Where a model servo's lead leaves the case, this part keeps water out and takes the pull. Millimetres from the middle of the notch's lower edge, at the case's outer face.

- Notch in a 1.1 thick wall: 5.4 wide, spreading to 5.8 at the foot, 2.5 high, top corners rounded by 1.
- A flat cover with a rubber gasket closes the notch from below.
- Lead: three cores side by side, 1.2 across each, centred 1.4 up.
- A 20 N tug outward must not shift it.
- The case is tilted past the edge of a mounting plate just above the lead, so the outside part must stay low.
- The lead bends where it leaves.
- Mud, splashes, −10 to 50 °C. 50,000 a year.

Nitrile rubber, compression moulded, can seal against the notch and the cores in one piece. The body is 0.3 mm larger than the notch at the sides and top, so it wedges in as it is pushed up. Its foot is flat for the gasket.

A tug draws the inner flange against the wall, so that flange is the stout one: 1.2 mm thick and 1.2 mm beyond the notch. It bears on about 14 mm², or 1.4 MPa at 20 N. The outer flange overlaps by only 0.6 mm, which keeps it 3.1 mm high under the plate's edge.

The lead's slot has three 1.05 mm bores for 1.2 mm cores. It grips them and is bonded to them, and the notch squeezes it further. Outside, a nose follows the lead to 3 mm from the case and eases the bend.

The part in CadQuery (millimetres):

```python
"""Grommet. Origin on the lower seam, in the case's outer face."""

import math
import cadquery as cq

LENGTH = 40
Z_LOW_SEAM = 3.8
Z_SEAM = 23.4
DRAFT = 0.5
WALL = 1.25
LIP_PLAY = 0.1
CORE_D, Z_LEAD = 1.2, 5.2  # so low that the case tilts into the standard bay, 41 x 20.5 and 3 thick
GROMMET_W, GROMMET_OVER, GROMMET_FLANGE, GROMMET_NOSE, GROMMET_SQUEEZE = 5.4, 1.1, 0.8, 3, 0.3
GROMMET_LAP, GROMMET_BORE, GROMMET_BACK = 0.6, CORE_D - 0.15, 1.2


def lean(height):
    """What a drafted face loses over that height."""
    return abs(height) * math.tan(math.radians(DRAFT))


GROMMET_X = LENGTH / 2 - lean(Z_SEAM - Z_LEAD)


def grommet_outline(grow=0.0):
    """The lead's notch: flat on the lower seam, round at the top, wider below so that the grommet wedges in."""
    half, top = GROMMET_W / 2 + grow, Z_LEAD + GROMMET_OVER + grow - Z_LOW_SEAM
    return (
        cq.Sketch()
        .polygon([(-half - 0.2, 0), (half + 0.2, 0), (half, top), (-half, top), (-half - 0.2, 0)])
        .vertices(">Y")
        .fillet(1 + grow)
        .reset()
    )


def nose_outline(wall):
    """The rounded outline of the nose, with that wall around the cores."""
    return (
        cq.Sketch()
        .rect(3 * CORE_D + 2 * wall, CORE_D + 2 * wall)
        .vertices()
        .fillet(wall)
        .reset()
    )


z_lead, inner = Z_LEAD - Z_LOW_SEAM, GROMMET_X - (LENGTH / 2 - WALL - LIP_PLAY)
grommet = cq.Workplane("YZ").placeSketch(grommet_outline(GROMMET_SQUEEZE)).extrude(-inner)

# The lead's pull bears on the stout inner flange; the outer one is low, to clear the edge of the bay
back = (
    cq.Workplane("YZ", origin=(-inner, 0, 0))
    .placeSketch(grommet_outline(2 * GROMMET_LAP))
    .extrude(-GROMMET_BACK)
)
flange = cq.Workplane("YZ").placeSketch(grommet_outline(GROMMET_LAP)).extrude(GROMMET_FLANGE)
nose = (
    cq.Workplane("YZ", origin=(GROMMET_FLANGE, 0, z_lead))
    .placeSketch(
        nose_outline(z_lead - CORE_D / 2),
        nose_outline(0.7).moved(cq.Location(cq.Vector(0, 0, GROMMET_NOSE - GROMMET_FLANGE))),
    )
    .loft()
)

# The slot is narrower than the three cores and is bonded to them, and the notch squeezes it further
slot = (
    cq.Workplane("YZ", origin=(0, 0, z_lead))
    .placeSketch(
        cq.Sketch()
        .rect(2 * CORE_D, CORE_D / 2)
        .push([(-CORE_D, 0), (0, 0), (CORE_D, 0)])
        .circle(GROMMET_BORE / 2)
        .reset()
        .clean()
    )
    .extrude(GROMMET_NOSE, both=True)
)

result = grommet.union(back).union(flange).union(nose).cut(slot)
```
